This is the top plate inside a tow tractor's bumper. Measure from the truck's middle and the bumper's front face. A 6 mm steel band wraps the shelf: its inside is flat to ±265 mm, slants back at 55°, and runs along ±401 mm from 202 mm back. M6 screws enter the shelf's edge through it at 0 and ±246 mm in front, and at ±386, 169 mm on the slants. A flat lid lies on top, with M6 screws at ±40, 70 and ±72, 220. A scanner and a camera hang below on M6 screws from above, at ±40, 100, ±40, 150 and ±26, 26. Two 15 mm webs support the shelf from 150 to 165 mm out. A plastic nose stands 252 mm back; a key must reach its screws, at ±40 mm below the shelf, from above. Fitters lift the bumper by hand. Racking can push with 3.2 kN. Yearly need: 150.

The edge has to hold threads, so the shelf is 15 mm S235 plate: an M6 hole in the edge keeps about 4.5 mm of steel on each side. It is laser cut, drilled and tapped, then welded to the webs and coated.

Its outline follows the inside of the band, with 1 mm of room at each side so that the band goes on easily. It ends 248 mm back, short of the nose. A notch 116 mm wide in the rear edge lets a key down to the nose's screws once the lid is off.

Two large hand holes give the fitter a hold once the lid is off, and save weight. They leave at least 37 mm of rim along the slants. Taken as a beam 169 mm long, that rim sees 3,200 × 169 / 4 / (15 × 37² / 6) = 40 MPa.

The scanner's and camera's screws are countersunk, because the lid lies flat on top of them.

The part in FreeCAD (millimetres):

```python
"""Upper shelf."""

import math
import FreeCAD as App
import Part
from FreeCAD import Vector

PLATE = 15
SHEET = 6
PITCH = {3: 0.5, 4: 0.7, 5: 0.8, 6: 1, 8: 1.25, 10: 1.5, 12: 1.75, 16: 2}
CLEAR = {3: 3.4, 4: 4.5, 5: 5.5, 6: 6.6, 8: 9, 10: 11, 12: 13.5, 16: 17.5}
BEND_R = 8  # inside radius in 6 mm sheet


def pairs(*points):
    """Each point with its twin on the other side of the truck."""
    return [(s * p[0], *p[1:]) for p in points for s in (1, -1)]


def both(*half):
    """A closed outline from its +x half."""
    return [*half, *[(-x, y) for x, y in half[::-1]]]


HALF_W = 400
BUMPER_LINE = [(268, 0), (HALF_W + 1 + SHEET, 200), (HALF_W + 1 + SHEET, 367)]
FACET = math.atan2(BUMPER_LINE[1][1], BUMPER_LINE[1][0] - BUMPER_LINE[0][0])
BAND_PITCH, FACET_SCREW = 246, 206
BAND_SCREWS = [((x, 0), (0, -1)) for x in (-BAND_PITCH, 0, BAND_PITCH)] + [
    ((s * (BUMPER_LINE[0][0] + FACET_SCREW * math.cos(FACET)), FACET_SCREW * math.sin(FACET)), (s * math.sin(FACET), -math.cos(FACET))) for s in (1, -1)]
BUMPER_LID_SCREWS = pairs((40, 70), (72, 220))
SCANNER_SCREWS, CAMERA_SCREWS = pairs((40, 100), (40, 150)), pairs((26, 26))
NOSE_Y = 252


def holes(points, d):
    """Holes right through the plate, along z."""
    return [Part.makeCylinder(d / 2, PLATE, Vector(x, y, 0)) for x, y in points]


def bore(point, way, d, depth):
    return Part.makeCylinder(d / 2, depth, Vector(*point), Vector(*way))


def tapped(point, way, d, depth):
    """A blind thread, with its tap drill three pitches deeper."""
    drill = bore(point, way, round(d - PITCH[d] + 0.01, 1), depth + 3 * PITCH[d])
    return bore(point, way, d, depth).fuse(drill)


def countersunk(points, z, d):
    """Seats of ISO 10642 screws in the face at z."""
    r, head = CLEAR[d] / 2, 1.12 * d
    depth = head - r  # 90 degree head
    return [Part.makeCylinder(r, z, Vector(x, y, 0)).fuse(
        Part.makeCone(r, head, depth, Vector(x, y, z - depth))) for x, y in points]


def prism(points):
    """A plate with an outline of straight lines."""
    corners = [Vector(x, y, 0) for x, y in points]
    return Part.Face(Part.makePolygon(corners + corners[:1])).extrude(Vector(0, 0, PLATE))


def upright(shape):
    """The edges along z."""
    return [e for e in shape.Edges if e.BoundBox.ZLength > PLATE / 2]


def hand_hole(points, r):
    """A hand hole, its corners rounded by r."""
    hole = prism(points)
    return hole.makeFillet(r, upright(hole))


def shelf_plate(rear):
    """The inside of the bumper's bands, back to rear, with 1 mm of room at each side."""
    corner, knee = BUMPER_LINE[0][0] - SHEET * math.tan(FACET / 2), BUMPER_LINE[1][1] + SHEET * math.tan(math.pi / 4 - FACET / 2)
    plate = prism(both((corner, SHEET), (HALF_W, knee - math.tan(FACET)), (HALF_W, rear)))
    return plate.makeFillet(BEND_R + 4, [e for e in upright(plate) if e.CenterOfMass.y < rear - 1])


def band_threads():
    return [tapped((x - u * SHEET, y - v * SHEET, PLATE / 2), (-u, -v, 0), 6, 12)
            for (x, y), (u, v) in BAND_SCREWS]


shelf = shelf_plate(NOSE_Y - 4)
shelf = shelf.cut([
    hand_hole([(185, 50), (250, 50), (345, 190), (345, 210), (185, 210)], 12),
    hand_hole([(-185, 50), (-250, 50), (-345, 190), (-345, 210), (-185, 210)], 12),
])
shelf = shelf.cut(Part.makeBox(116, NOSE_Y - 195, PLATE, Vector(-58, 195, 0)))  # with the lid off, a key reaches the nose's screws
shelf = shelf.cut(band_threads())
shelf = shelf.cut(holes(BUMPER_LID_SCREWS, 6))
shelf = shelf.cut(countersunk(SCANNER_SCREWS + CAMERA_SCREWS, PLATE, 6))

result = shelf.removeSplitter()
Part.show(result)
```
